Guests take their dishes from this tray on a delivery robot. It carries 6 kg, and someone may lean on the middle of its front rim with 150 N. It lies on a flat metal plate. From the tray's centre, the plate reaches 45 mm forward over a width of about 360 mm, 98 mm forward over the middle 200 mm, and 102 mm back. Thumb nuts under the plate hold the tray by four M6 studs with 18 mm bases, which are bonded under it 35 mm to either side of its centre, two 50 mm ahead of the centre and two 70 mm behind. The robot's body stands 171 mm behind the centre. The serving area should be at least 400 x 250 mm overall, with an edge that keeps spilt soup in. Staff take the tray off every day for washing, so it must have no hole or crevice where food can lodge. Yearly need: 200.

A shallow dish without holes is a natural vacuum-formed part, and ABS is light and tough enough for daily handling. It starts as 4 mm sheet and ends at 3.7 mm.

The tray is 450 x 300 mm, which leaves 21 mm to the body behind. It is 15 mm deep, to hold a spill. The sides slope 40 degrees from upright, so the tray leaves its mould easily and a cloth reaches the corners. That leaves a flat floor of about 385 x 235 mm. The 20 mm rim gives fingers a hold.

The hand on the front rim is the hard case. It presses 42 mm ahead of the supporting plate: 150 × 42 = 6,300 N mm. Over the plate's 200 mm width alone, the floor has a modulus of 456 mm³ and sees 14 MPa, about a third of what ABS bears. The underside is smooth and flat, so the four studs can be bonded there. The tray must not be used without them: its own 0.55 kg holds back only 0.55 × 9.81 × 98 = 530 N mm of that 6,300, so an empty tray would tip under the hand. If the front two studs carry it all, 48 mm behind the plate's front edge, they pull 6,300 / 48 = 131 N, or 66 N each.

CAD program (CadQuery, mm):

```python
"""Upper tray."""

import math
import cadquery as cq

UPPER_TRAY = (450, 300, -170, 1010)
TRAY_WALL, TRAY_DEEP, TRAY_RIM, TRAY_SLOPE, TRAY_CORNER, TRAY_BLEND = 3.7, 15, 20, 40, 28, 3


def tray_form(width, depth, below):
    """All that lies under a tray's face (below = 0) or under its underside (below = TRAY_WALL); the rim's top is at z = 0."""
    slope = math.radians(TRAY_SLOPE)
    rim = TRAY_RIM - below * math.tan(math.pi / 4 - slope / 2)
    sections = []
    for drop, inward in ((0, rim), (TRAY_DEEP, rim + TRAY_DEEP * math.tan(slope))):
        section = (
            cq.Sketch()
            .rect(width - 2 * inward, depth - 2 * inward)
            .vertices()
            .fillet(TRAY_CORNER + TRAY_RIM - inward)
        )
        sections.append(section.moved(cq.Location((0, 0, -below - drop))))
    recess = cq.Workplane("XY").placeSketch(*sections).loft(ruled=True)

    def edges_at(z):
        return cq.selectors.BoxSelector(
            (-width / 2, -depth / 2, z - 0.1), (width / 2, depth / 2, z + 0.1)
        )

    return (
        cq.Workplane("XY", origin=(0, 0, -below - 30))
        .box(2 * width, 2 * depth, 30, centered=(True, True, False))
        .cut(recess)
        .edges(edges_at(-below))
        .fillet(TRAY_BLEND + TRAY_WALL - below)
        .edges(edges_at(-below - TRAY_DEEP))
        .fillet(TRAY_BLEND + below)
    )


size = UPPER_TRAY

dish = (
    cq.Workplane("XY", origin=(0, 0, 1))
    .rect(*size[:2])
    .extrude(-TRAY_DEEP - TRAY_WALL - 2)
    .edges("|Z")
    .fillet(TRAY_CORNER)
    .intersect(tray_form(*size[:2], 0))
    .cut(tray_form(*size[:2], TRAY_WALL))
)

result = dish
```
